A robot's roof overhangs its body at the back and sides, and a small child looks up into the gap. The trim closes it from below.
- Datum: the cabin's axis on the top plate's upper face; y backward, z upward.
- The roof's lower edge is at z 10: 450 mm wide, back at y 250, rear corners R112.
- The trim is seen from the side panels' rear edges backward. These lean, and stand at y 48 to 51 between z 0 and 9.5, from x ±205 to ±225.
- The top plate reaches x ±193 and y 186. It has M3 threads at (±186, 75) and (±157, 163), reached from above before the roof goes on.
- Electronics and cables need the middle open: x ±175, back to y 110, narrowing to ±105 at y 183.
- It carries no load but a wiping hand. Colour goes right through.
- 2,000 a year.

The piece is a shallow U-shaped tray: a floor on the top plate's edge, and a rim that rises to the roof. ABS takes the colour in the material, and at this volume a mould pays for a curved part that sheet can't follow.

The rim ends at z 9.5, half a millimetre under the roof, and stands 1 mm inside its edge, so small errors between the two don't show. It leans out by 15°, which also frees it from the mould. Its rear corners, R111, follow the roof's.

The floor is 2.5 thick and the leaning rim 2.4, enough for a part that only gets wiped. The middle is cut away to x ±179 and y 186.5, with the rear corners taken off at an angle, so the floor leaves the electronics free but still covers all four threads. The screw holes are 3.9, which gives the long moulding some play.

Both front ends start at y 51.5, which leaves a slot 2 to 4 mm wide behind each side panel. From y 56 the slot would be 6 to 8 mm wide, and a child would still see through it into the roof. The ends can't come much further forward: the trim passes the leaning panels by half a millimetre on its way down.

CAD program (build123d, mm):

```python
"""Roof trim. Closes the roof's overhang from below. Here z is measured from the ground: the top plate's upper face, the brief's datum, is at z 824."""

import math
from build123d import *

THIN = 2.5
SEAM = 0.5
PASS_D = 3.9
HALF = 225
DOOR_Z = 558
ROOF_Z = 834
ROOF_BACK = 250
ROOF_R = 112


def pairs(*spots):
    """Each spot on the left and on the right."""
    return [(s * spot[0], *spot[1:]) for spot in spots for s in (-1, 1)]


PLATE_T = 3.0
FLOOR_Z = 292
FLOOR_FACE = FLOOR_Z + PLATE_T
TOP_Z = 2 * DOOR_Z - FLOOR_FACE
TOP_FACE = TOP_Z + PLATE_T
TRIM_SCREWS = pairs((186, 75), (157, 163))


def outline(corners, grow=0.0, plane=Plane.XY):
    """A face through corners (u, v, radius), grown all round."""
    points = [Vector(c[0], c[1]) for c in corners]
    hand = math.copysign(1, sum(a.cross(b).Z for a, b in zip(points, points[1:] + points[:1])))
    turns = []
    for k, p in enumerate(points):
        a, b = (p - points[k - 1]).normalized(), (points[(k + 1) % len(points)] - p).normalized()
        turn = math.atan2(a.cross(b).Z, a.dot(b))
        p = p + Vector(a.Y + b.Y, -a.X - b.X) * (hand * grow / (1 + a.dot(b)))
        r = corners[k][2] if len(corners[k]) > 2 else 0
        r = r and max(r + grow * hand * math.copysign(1, turn), 0.4)
        lead = r * math.tan(abs(turn) / 2)
        turns.append((p - a * lead, p + (b - a).normalized() * (r / math.cos(turn / 2) - r) if r else None, p + b * lead))
    edges = []
    for (start, middle, end), after in zip(turns, turns[1:] + turns[:1]):
        if middle is not None:
            edges.append(Edge.make_three_point_arc(start, middle, end))
        if (after[0] - end).length > 1e-6:
            edges.append(Edge.make_line(end, after[0]))
    face = Face(Wire(edges))
    return plane * (face if hand > 0 else -face)


def plan(half, front, back, r_front=0, r_back=None):
    """The corners of an outline that is symmetric about u = 0."""
    r_back = r_front if r_back is None else r_back
    return [(-half, front, r_front), (half, front, r_front), (half, back, r_back), (-half, back, r_back)]


def box(u0, u1, v0, v1, r=0):
    return [(u0, v0, r), (u1, v0, r), (u1, v1, r), (u0, v1, r)]


def across(axis, at):
    """The sketch plane square to an axis: (y, z) across X, (x, z) across Y, (x, y) across Z."""
    return {"X": Plane.YZ.offset(at), "Y": Plane.XZ.offset(-at), "Z": Plane.XY.offset(at)}[axis]


def prism(corners, axis, start, end, grow=0.0, draft=0.0):
    """An outline drawn along an axis from start to end; with draft it narrows on the way."""
    with BuildPart() as body:
        first = outline(corners, grow, across(axis, start))
        if draft:
            loft([first, outline(corners, grow - abs(end - start) * slope(draft), across(axis, end))], ruled=True)
        else:
            extrude(first, end - start, dir={"X": Axis.X, "Y": Axis.Y, "Z": Axis.Z}[axis].direction)
    return body.part


def rod(d, start, way, length, draft=0.0):
    """A round bar from start; with draft it narrows on the way."""
    plane = Plane(start, z_dir=way)
    return Solid.make_cone(d / 2, d / 2 - length * slope(draft), length, plane) if draft else Solid.make_cylinder(d / 2, length, plane)


def slope(degrees):
    return math.tan(math.radians(degrees))


Z = Vector(0, 0, 1)


def trim_form(inset=0.0):
    return prism(plan(HALF - 1, -100, ROOF_BACK - 1, 5, ROOF_R - 1), "Z", ROOF_Z + 12, TOP_FACE + inset, 12.5 * slope(15) - inset, 15)


with BuildPart() as trim:
    add(trim_form())
    add(trim_form(THIN), mode=Mode.SUBTRACT)
    add(prism(box(-300, 300, 51.5, 300), "Z", 800, ROOF_Z - SEAM), mode=Mode.INTERSECT)  # just passes the leaning side panels on its way down
    add(prism([(-179, 0), (179, 0), (179, 115, 20), (110, 186.5, 20), (-110, 186.5, 20), (-179, 115, 20)], "Z", 800, 850), mode=Mode.SUBTRACT)
    add([rod(PASS_D, (x, y, TOP_Z), Z, 9) for x, y in TRIM_SCREWS], mode=Mode.SUBTRACT)

result = trim.part
```
